The lid of a robot vacuum's dust bin must close airtight against 2 kPa of suction, and a thumb catch has to hold it shut. This part seals the joint and stays on the lid.

Datum: the middle of the bin rim's straight front edge.

- The rim is 1.5 mm wide and 160 mm across outside, with straight sides.
- Its rear edge is an arc of 356 mm radius, 109.9 mm behind the datum at the middle. At each side it runs into an arc of 120.5 mm radius, centred 37.5 mm off the middle and 13.6 mm ahead of the datum. The four corners have a radius of 7 mm.
- A locating wall of the lid stands 3 mm inside the rim's outer edge.
- Lid and rim are 1 mm apart when shut.
- It is opened several times a week, in fine dust.
- 50,000 a year.

A thumb catch can't press hard, so the seal has to be soft. Polyurethane foam, 1.5 mm thick, is squeezed by a third in the 1 mm gap and pushes back with about 5 kPa. On some 510 mm of rim, 1.5 mm wide, that is about 4 N over the whole lid.

The ring is 3 mm wide, twice the rim's width, so the rim still lands on foam if the lid sits a little to one side. It follows the rim's outline 0.1 mm outside it, and its inner edge clears the lid's locating wall by 0.1 mm. That wall guides it while it is stuck on.

It is cut in one piece from adhesive-backed sheet with a steel-rule die. A strip laid by hand would leave a joint that could leak, and would take longer to place.

The model, in CadQuery:

```python
"""Lid gasket.

The origin is the middle of the robot's plan, 49.6 mm ahead of the brief's datum; +y is forward, and z rises from the lid to the rim.
"""

import math
import cadquery as cq

HALF_W, HALF_L = 165, 164
CORNER_R, CORNER_X, CORNER_Y = 125, 37.5, 36  # the plan is four corner arcs and four flat arcs
TUB_HALF = 80
TUB_INSET = 4.5
TUB_FRONT = -49.6
SEAL_T = 1.5
SEAL_W = 3


def polar(r, degrees, at=(0, 0)):
    return at[0] + r * math.cos(math.radians(degrees)), at[1] + r * math.sin(math.radians(degrees))


def plan_arcs():
    """Centre, radius, first and last angle of the plan's eight arcs."""
    side, end = HALF_W - CORNER_R - CORNER_X, HALF_L - CORNER_R - CORNER_Y
    side_r, end_r = CORNER_R + (side**2 + CORNER_Y**2) / (2 * side), CORNER_R + (end**2 + CORNER_X**2) / (2 * end)
    a, b = math.degrees(math.asin(CORNER_Y / (side_r - CORNER_R))), math.degrees(math.asin(CORNER_X / (end_r - CORNER_R)))
    half = [((HALF_W - side_r, 0), side_r, -a, a), ((CORNER_X, CORNER_Y), CORNER_R, a, 90 - b),
            ((0, HALF_L - end_r), end_r, 90 - b, 90 + b), ((-CORNER_X, CORNER_Y), CORNER_R, 90 + b, 180 - a)]
    return half + [((-x, -y), r, first + 180, last + 180) for (x, y), r, first, last in half]


def plan(inset):
    arcs = plan_arcs()
    at, r, first, _ = arcs[0]
    outline = cq.Workplane("XY").moveTo(*polar(r - inset, first, at))
    for at, r, first, last in arcs:
        outline = outline.threePointArc(polar(r - inset, (first + last) / 2, at), polar(r - inset, last, at))
    return outline.close()


def tub(thickness, inset=0.0):
    box = (
        cq.Workplane("XY")
        .box(2 * (TUB_HALF - inset), 2 * HALF_L + TUB_FRONT - inset, thickness, centered=(True, False, False))
        .translate((0, -2 * HALF_L, 0))
    )
    return (
        plan(TUB_INSET + inset)
        .extrude(thickness)
        .intersect(box)
        .edges("|Z")
        .filter(lambda e: abs(e.Center().x) > TUB_HALF - 10)
        .fillet(7 - inset)
    )


result = tub(SEAL_T, -0.1).cut(tub(SEAL_T, SEAL_W - 0.1))
```
